One of two side plates that carry a camera truss on the end of an arm's tube.

- Datum: the point where the tube's centre line meets the truss's straight top line. Distances run along that line toward the camera, and square down from it.
- Tube: steel, 42 mm outside, running back and down from the datum at 43 deg to the top line. The plates lie against its two sides.
- A joint flange, 114 mm deep, stands square to the top line; its near face is at 141 mm.
- A top strip, 42 mm wide, lies between the plates.
- The outer truss goes on beyond the flange. Its lower edge rises toward the top line at 15 deg and, carried back, passes 116 mm below the line at 141 mm.
- Flange and strip are steel too.
- Load: 53 N, 365 mm beyond the flange, from any side.
- Mass counts: the arm has no counterweight.
- Four a year.

The load at the flange is only 53 N x 0.365 m = 19 N m, while the plate is 116 mm deep there. Stress is low, so stiffness of the joint to the tube and low mass shape this part. It is welded to a steel tube, so it is mild steel too, laser-cut at 3 mm.

The top edge follows the truss's line and the lower edge carries on the outer truss's slope without a break. The two spread apart toward the tube, so the plate grips the tube over about 320 mm instead of at one spot. A flat plate touches a round tube along one line only. The plate's rear edge ends about 3 mm past that line, close enough for a fillet to bridge edge and tube.

Four triangular windows leave diagonals between the edges. They take out about 0.26 kg per plate, 30% of its area. They stop at the tube's flank, and their corners are rounded to 4 mm.

The part in FreeCAD (millimetres):

```python
"""Root truss side.

The brief's datum lies at x = 460.7, y = 850. From there the top line runs toward -x and rises at 15 deg.
"""

import FreeCAD as App
import Part
from FreeCAD import Vector
from math import cos, radians, sin, tan

ARM_X = 830
KNEE_R = 259
KNEE_ANGLE = 32
APEX_R = 850
TRUSS_T, CHORD_ANGLE, TAIL_R, JOINT_AT, JOINT_DEPTH, JOINT_T = 3, 15, 578, 147, 114, (6, 8)
ROOT_WINDOWS = [[(338, 858), (423, 833), (324, 800)], [(337, 780), (438, 813), (434, 724)], [(460, 808), (501, 747), (454, 730)], [(457, 711), (512, 730), (554, 654)]]
UP = Vector(0, 0, 1)


def polar(r, angle):
    return r * cos(radians(angle)), r * sin(radians(angle))


def polygon(corners):
    """A face through corners; a third number rounds that corner."""
    points = [Vector(c[0], c[1], 0) for c in corners]
    ends, arcs = [], []
    for i, c in enumerate(corners):
        at = points[i]
        if len(c) < 3:
            ends.append((at, at))
            arcs.append(None)
            continue
        radius = c[2]
        before = (points[i - 1] - at).normalize()
        after = (points[(i + 1) % len(points)] - at).normalize()
        half = before.getAngle(after) / 2
        start = at + before * (radius / tan(half))
        end = at + after * (radius / tan(half))
        middle = at + (before + after).normalize() * (radius / sin(half) - radius)
        ends.append((start, end))
        arcs.append(Part.Arc(start, middle, end).toShape())
    edges = []
    for i, arc in enumerate(arcs):
        edges.append(Part.LineSegment(ends[i - 1][1], ends[i][0]).toShape())
        if arc:
            edges.append(arc)
    return Part.Face(Part.Wire(edges))


def plate(outline, thickness, windows=()):
    """A piece that is cut from plate."""
    part = outline.extrude(UP * thickness)
    for window in windows:
        part = part.cut(window.extrude(UP * thickness))
    return part


ALONG, DEEP = Vector(*polar(1, 180 - CHORD_ANGLE), 0), Vector(*polar(1, 270 - CHORD_ANGLE), 0)  # along the top chord to the head, and down from it


def on_tube(r):
    return Vector(ARM_X - (r - KNEE_R) * tan(radians(KNEE_ANGLE)), r, 0)


def chord(along, deep=0):
    return on_tube(APEX_R) + ALONG * along + DEEP * deep


TAIL = on_tube(TAIL_R) + Vector(4, 0, 0)
KEEL = (chord(JOINT_AT, JOINT_DEPTH) - TAIL).normalize()  # along the bottom chord
ROOT_END = JOINT_AT - JOINT_T[0]


def keel_at(along):
    return TAIL + KEEL * ((chord(along) - TAIL).dot(ALONG) / KEEL.dot(ALONG))


def corner(point, *radius):
    return (point.x, point.y, *radius)


def windows(triangles):
    return [polygon([(*point, 4) for point in triangle]) for triangle in triangles]


result = plate(polygon([corner(chord(-4), 12), corner(chord(ROOT_END)), corner(keel_at(ROOT_END)), corner(TAIL, 3)]), TRUSS_T, windows=windows(ROOT_WINDOWS))
Part.show(result)
```
